Please design the long beam that runs down each side of a roller bed for bar stock. Measure from the middle of its length, from its underside, and outward from its inner face.

Four fixed axles butt against the inner face at ±155 and ±465 mm, 59 mm up. An M10 screw with a 16 mm head comes through from outside into each. The roller tops are 84 mm up and must stand at least 3 mm above the beam.

The underside rests on two supports, each 110 mm wide, centred at ±395 mm. M8 bolts with 16 mm washers go down into them at ±365 and ±425 mm, 17.5 mm outward.

Any one axle may bring 2.95 kN down; a lengthwise push pulls 1.9 kN on a bolt. You have 1,100 mm of length and 45 mm outward. People brush past the ends, and coolant splashes. 4,000 a year.

The beam needs a flat inner face for the axles and a foot to bolt down, so a channel open to the outside suits it. It is S235 sheet, 3 mm thick, laser-cut, folded at a 3 mm inside radius and powder coated.

At 80 mm high it stays 4 mm below the roller tops. An axle's load bends it most at one of the two middle axles: 2.95 kN x 240 x 550 / 790 mm = 493 Nm, about 55 MPa. How the lower flange takes the bolts' pull is to be tested.

The flanges are 31 mm deep. The axle screws' heads end 13 mm from the inner face, well inside them. In the lower flange the bolt washers begin 9.5 mm from the inner face, and the bend ends at 6 mm, so they sit flat.

Axle holes are 11 mm and bolt holes 9 mm, normal clearance for M10 and M8. The flange corners at both ends are clipped by 15 mm, because people pass them.

CAD program (CadQuery, mm):

```python
"""Side rail. Lies on its web along x; the upper flange is at +y, the underside at y = -40."""

import cadquery as cq

M8 = 8
M10 = 10
CLEARANCE = {M8: 9, M10: 11}  # ISO 273
ROLLERS, ROLLER_PITCH = 4, 310
ROLLER_L = 365
ROLLER_GAP = 6  # from shell to rail
RAIL_L, RAIL_H, RAIL_W, RAIL_T, RAIL_CLIP = 1000, 80, 31, 3, 15
AXLE_DROP = 21  # below the top of the rail
BOLT_X, BOLT_PITCH = 206, 60
LEG_Y = 395
AXLE_L = ROLLER_L + 2 * ROLLER_GAP
ROLLER_YS = [(k - (ROLLERS - 1) / 2) * ROLLER_PITCH for k in range(ROLLERS)]


def channel(length, width, depth, thickness):
    """Channel along x, folded at an inside radius of one thickness: its back on the XY plane, open toward +z."""
    inside = (
        cq.Workplane("XY", origin=(0, 0, thickness))
        .box(length, width - 2 * thickness, depth - thickness, centered=(True, True, False))
        .edges("|X and <Z")
        .fillet(thickness)
    )
    return (
        cq.Workplane("XY")
        .box(length, width, depth, centered=(True, True, False))
        .edges("|X and <Z")
        .fillet(2 * thickness)
        .cut(inside)
    )


rail = channel(RAIL_L, RAIL_H, RAIL_W, RAIL_T).edges("|Y and >Z").chamfer(RAIL_CLIP)
rail = (
    rail.copyWorkplane(cq.Workplane("XY", origin=(0, 0, RAIL_T)))
    .pushPoints([(x, RAIL_H / 2 - AXLE_DROP) for x in ROLLER_YS])
    .hole(CLEARANCE[M10])
)
rail = (
    rail.copyWorkplane(cq.Workplane("XZ", origin=(0, -RAIL_H / 2, 0)))
    .pushPoints(
        [
            (x + dx, BOLT_X - AXLE_L / 2)
            for x in (-LEG_Y, LEG_Y)
            for dx in (-BOLT_PITCH / 2, BOLT_PITCH / 2)
        ]
    )
    .circle(CLEARANCE[M8] / 2)
    .cutBlind(-RAIL_T)
)

result = rail
```
